The moving rod of an electric cylinder slides over its ball screw and carries thrust from the piston to a threaded rod end. Lengths are from the piston's shoulder.

- Piston plug: pilot 24.96 x 3 mm, then M24 x 1.5, 16 mm long in all.
- Rod end at 256 mm: plug with pilot 22.96 x 3 mm, then M22 x 1.5, 16 mm long; collar 27 mm across.
- Both are tightened to 70 N m onto their shoulders. The rod must be held meanwhile.
- Inside: 16 mm screw, its end in a plastic sleeve 19.85 mm across that slides in the tube.
- Outside: 32 mm lined bush and polyurethane wiper, fitted over the rod end's side. With the rod in, the last 22 mm stay outside the wiper.
- Thrust 2,000 N, 6,800 N at peak; 250 mm/s.
- Dust and splashing water. 500 a year.

The outside has to slide through bush and wiper in wet, dusty air, so it is C45, turned, ground to 31.92 mm and hard chromed by 0.02 mm a side. The bore is 20 mm for the plastic sleeve.

Each end has a pilot bore, a fine thread and a taper down to the bore. The pilots are 3.5 mm deep for plugs with 3 mm pilots, so each plug seats on its shoulder and nowhere else. The smallest loaded area is under the collar: π/4 x (27² − 23.6²) = 135 mm². At 6,800 N that is 50 MPa; tightening, at about 17 kN, presses harder with 126 MPa. A push adds to this, so at its peak the tube's end bears up to 176 MPa, still well under the 305 MPa at which normalised C45 yields.

Two flats, 27 mm across and 7.5 mm long, hold the rod for tightening. They match the collar's width, lie on the part that never reaches the wiper, and leave 2 mm of wall over the 23 mm pilot. The same end is tapered by 2 mm a side over 3 mm, so that bush and wiper slip on. The flats run 4.5 mm past the taper, and square ends would leave sharp steps 2.5 mm high, which can cut the wiper's lip and score the bush's lining. So each flat runs out to the round in a 30° slope 4.3 mm long, which lifts the lip as the taper does. The slopes end 11.8 mm from the rod's end, within the 22 mm that stay outside the wiper. All edges between the flats, their slopes and the round are rounded by 0.5 mm and polished before the rod is chromed. They are so blunt that this takes off less than 0.05 mm, so it isn't drawn.

CAD program (build123d, mm):

```python
"""Rod tube."""

from build123d import *

STROKE = 200
OVERTRAVEL = 2  # to each buffer
LEAD_IN = 0.5
BODY_L = 96 + STROKE
SPIGOT_H = 5
BUFFER_H = 7
BUFFER_SEAT = SPIGOT_H
HOUSING_H = 47
FLANGE_T = 8
CAP_H = 28
BARREL_L = BODY_L - FLANGE_T - CAP_H
ROD_D, ROD_PLAY, ROD_OUT = 32, 0.08, 26  # 0.02 of chrome a side leaves f7
ROD_BORE = 20
ROD_NOSE = (2, 3)  # lead-in for the wiper: radial, axial
FLATS_AF = 27
FLATS_L = 7.5
FLATS_RUN = (3, 5.2)  # 30 degree slope from each flat out past the round, for bush and wiper: radial, axial
FINE_PITCH = 1.5
PISTON_JOINT = 24
END_JOINT = 22
JOINT_PILOT, JOINT_PILOT_L = 1, 3  # over the thread's diameter; length
JOINT_PILOT_DEPTH = JOINT_PILOT_L + 0.5  # in the tube, so that a plug seats on its shoulder alone
JOINT_TAP, JOINT_BORED, JOINT_TAPER = 17, 20, 2
NOSE_TOP = 49
BARREL_Z = HOUSING_H + FLANGE_T
CAP_Z = BARREL_Z + BARREL_L
TOP_Z = CAP_Z + CAP_H
REAR_BUFFER_Z = BARREL_Z + SPIGOT_H - BUFFER_SEAT
PISTON_Z = REAR_BUFFER_Z + BUFFER_H + OVERTRAVEL
ROD_Z = PISTON_Z + NOSE_TOP
ROD_TOP = TOP_Z + ROD_OUT
ROD_L = ROD_TOP - ROD_Z


def half_section(*points):
    """Half the section of a round piece, from (diameter, z) points."""
    with BuildSketch(Plane.XZ, mode=Mode.PRIVATE) as section:
        with BuildLine():
            Polyline(*[(d / 2, z) for d, z in points], close=True)
        make_face()
    return section.sketch


ROD_SOCKETS = [(PISTON_JOINT, 0, 1), (END_JOINT, ROD_L, -1)]


def rod_socket_points(d):
    """The inside of an end of the rod tube, by depth: lead-in, pilot, fine thread of diameter d, its core and the taper to the bore."""
    pilot, core = d + JOINT_PILOT, d - FINE_PITCH
    return [(pilot + 0.6, 0), (pilot, 0.3), (pilot, JOINT_PILOT_DEPTH), (d, JOINT_PILOT_DEPTH), (d, JOINT_TAP), (core, JOINT_TAP),
            (core, JOINT_BORED), (ROD_BORE, JOINT_BORED + JOINT_TAPER)]


d = ROD_D - ROD_PLAY
with BuildPart() as rod:
    revolve(half_section((ROD_BORE, 0), (d - 2 * LEAD_IN, 0), (d, LEAD_IN), (d, ROD_L - ROD_NOSE[1]), (d - 2 * ROD_NOSE[0], ROD_L),
                         (ROD_BORE, ROD_L)), Axis.Z)
    for joint, z, way in ROD_SOCKETS:
        socket = [(0, 0), *rod_socket_points(joint), (0, JOINT_BORED + JOINT_TAPER)]
        revolve(half_section(*[(across, z + way * h) for across, h in socket]), Axis.Z, mode=Mode.SUBTRACT)
    with BuildSketch(Plane.XZ):  # flats and their slopes; edges to the round are rounded 0.5 and polished before chroming
        for side in (1, -1):
            flat, outside = side * FLATS_AF / 2, side * (FLATS_AF / 2 + FLATS_RUN[0])
            Polygon((flat, ROD_L), (flat, ROD_L - FLATS_L), (outside, ROD_L - FLATS_L - FLATS_RUN[1]), (outside, ROD_L), align=None)
    extrude(amount=ROD_D, both=True, mode=Mode.SUBTRACT)

result = rod.part
```
